In a robot's forearm, two small servo motors each drive a toothed belt. Each hangs from an adjustable plate, which is your part: two per robot, 3,000 a year.

Datum is the motor's axis at nominal belt length; x points to the driven pulley.
- Motor: 60 mm square, 50 mm pilot 3 mm high, four M4 clearance holes on a 70 mm circle at 45°. Its screws come from the motor's side.
- Forearm: flat pocket 65 mm wide, with a window from x = −34 to 35 that the motor hangs through. M4 threads at x = ±40.5, y = ±19.
- Pulley: 32 mm across its rims; its hub starts 5 mm from the motor's face.

The belt is endless and can't stretch. The motor has to move 3 mm toward the driven pulley to fit it and 1.5 mm away to tension it. The belt pulls with about 55 N at peak.

The pulley doesn't limit the thickness: at 32 mm across, it turns over the plate's 50.4 mm hole. I take 4 mm, which covers the motor's 3 mm pilot and is enough for a thread.

Steel lets me thread that thickness. The motor's four M4 screws get nearly six turns each, and need no nuts. So it is S235, laser cut and zinc plated.

The outline is 97 × 60 mm: it bridges the window and slides freely in the 65 mm pocket. A 50.4 mm hole centres the motor.

Adjustment comes from four slots, 4.5 mm wide. Since the screws stand still and the plate moves, each slot runs 3 mm back from its screw and 1.5 mm forward. The plate is longer at the rear for the same reason.

Clamped by four M4 screws at some 3 kN each, with a friction of 0.12, it holds 1.4 kN, far above the belt's pull.

CAD program (build123d, mm):

```python
"""Motor plate."""

import math
from typing import NamedTuple
from build123d import *

UP = (0, 0, 1)
AHEAD = (1, 0, 0)
LEFT = (0, 1, 0)


def spot(way, level, a=0, b=0):
    """The point at level on the axis of way; a and b are its other two coordinates, in the order x, y, z."""
    point = [a, b]
    point.insert([abs(w) for w in way].index(1), level)
    return Vector(*point)


def facing(way, level, a=0, b=0):
    return Plane(spot(way, level, a, b), x_dir=LEFT if way[0] else AHEAD, z_dir=way)


def polar(radius, angle):
    return radius * math.cos(math.radians(angle)), radius * math.sin(math.radians(angle))


def ring(d, count, start=0, centre=(0, 0)):
    return [(centre[0] + a, centre[1] + b) for a, b in (polar(d / 2, start + 360 * k / count) for k in range(count))]


def grid(first, second):
    return [(a, b) for a in first for b in second]


def rect(a0, a1, b0, b1, r=0):
    return [(a0, b0, r), (a1, b0, r), (a1, b1, r), (a0, b1, r)]


def outline(plane, corners):
    """A sketch through corners (a, b), or (a, b, radius) where the corner is rounded."""
    points, ends = [Vector(c[0], c[1]) for c in corners], []
    for k, corner in enumerate(corners):
        p, r = points[k], corner[2] if len(corner) > 2 else 0
        back, on = (points[k - 1] - p).normalized(), (points[(k + 1) % len(points)] - p).normalized()
        half = math.acos(max(-1, back.dot(on))) / 2
        ends.append((p + back * (r / math.tan(half)), p + (back + on).normalized() * (r / math.sin(half) - r), p + on * (r / math.tan(half))) if r else (p,))
    with BuildSketch(plane) as drawing:
        with BuildLine():
            for here, ahead in zip(ends, ends[1:] + ends[:1]):
                if len(here) == 3:
                    ThreePointArc(*here)
                if (ahead[0] - here[-1]).length > 1e-4:
                    Line(here[-1], ahead[0])
        make_face()
    return drawing.sketch


def sketch(way, level, corners):
    """An outline on the plane that faces way, given in the piece's own coordinates."""
    plane = facing(way, level)
    return outline(plane, [(c[0], c[1] * sum(plane.y_dir), *c[2:]) for c in corners])


CLEARANCE = {3: 3.4, 4: 4.5, 5: 5.5, 6: 6.6, 8: 9, 10: 11, 12: 13.5}  # ISO 273 medium


def through(way, level, at, d, depth):
    """Plain holes of a cut or bought piece."""
    with Locations(*(facing(way, level, *p).location for p in at)):
        Cylinder(d / 2, depth, align=(Align.CENTER, Align.CENTER, Align.MAX), mode=Mode.SUBTRACT)


KEY = 3


class Bolts(NamedTuple):
    circle: float
    count: int
    size: int
    start: float = 0

    def at(self, centre=(0, 0), turn=0):
        return ring(self.circle, self.count, self.start + turn, centre)


class Servo(NamedTuple):
    """An AC servo motor with brake and absolute encoder. Its face is at z = 0, and its shaft points to +z."""
    name: str
    grams: int
    frame: float
    pilot_d: float
    pilot: float
    bolts: Bolts
    flange: float
    notch: float
    stator: float  # distances from the face to the end of each section
    brake: float
    encoder: float
    encoder_d: float
    shaft_d: float
    shaft: float
    key: float  # width of its ISO 773 key
    plug: float


SMALL = Servo("AC servo motor 200 V 100 W, 0.32 N m, 6000 rpm at most, 24 V brake of 0.35 N m, absolute encoder", 900, 60, 50, 3, Bolts(70, 4, 4, 45), 6, 10, 46, 64, 82, 44, 8, 21, KEY, 10)
PLATE_T, BELT_SLACK, BELT_TAKE_UP = 4, 3, 1.5  # a motor's plate slides so far in and out
MOTOR_PLATE = rect(-50, 47, -30, 30, 8)
MOTOR_PLATE_SCREWS = grid((-40.5, 40.5), (-19, 19))


def slots(at, size):
    """For belt tension; the driven pulley lies toward +x."""
    half = CLEARANCE[size] / 2
    return [rect(a - half - BELT_SLACK, a + half + BELT_TAKE_UP, b - half, b + half, half) for a, b in at]


corners = MOTOR_PLATE
thickness = PLATE_T
holes = [([(0, 0)], SMALL.pilot_d + 0.4), (SMALL.bolts.at(), 4)]
windows = slots(MOTOR_PLATE_SCREWS, 4)

with BuildPart() as piece:
    extrude(sketch(UP, 0, corners), thickness)
    for at, d in holes:
        through(UP, thickness, at, d, thickness)
    for window in windows:
        extrude(sketch(UP, 0, window), thickness, mode=Mode.SUBTRACT)

result = piece.part
```
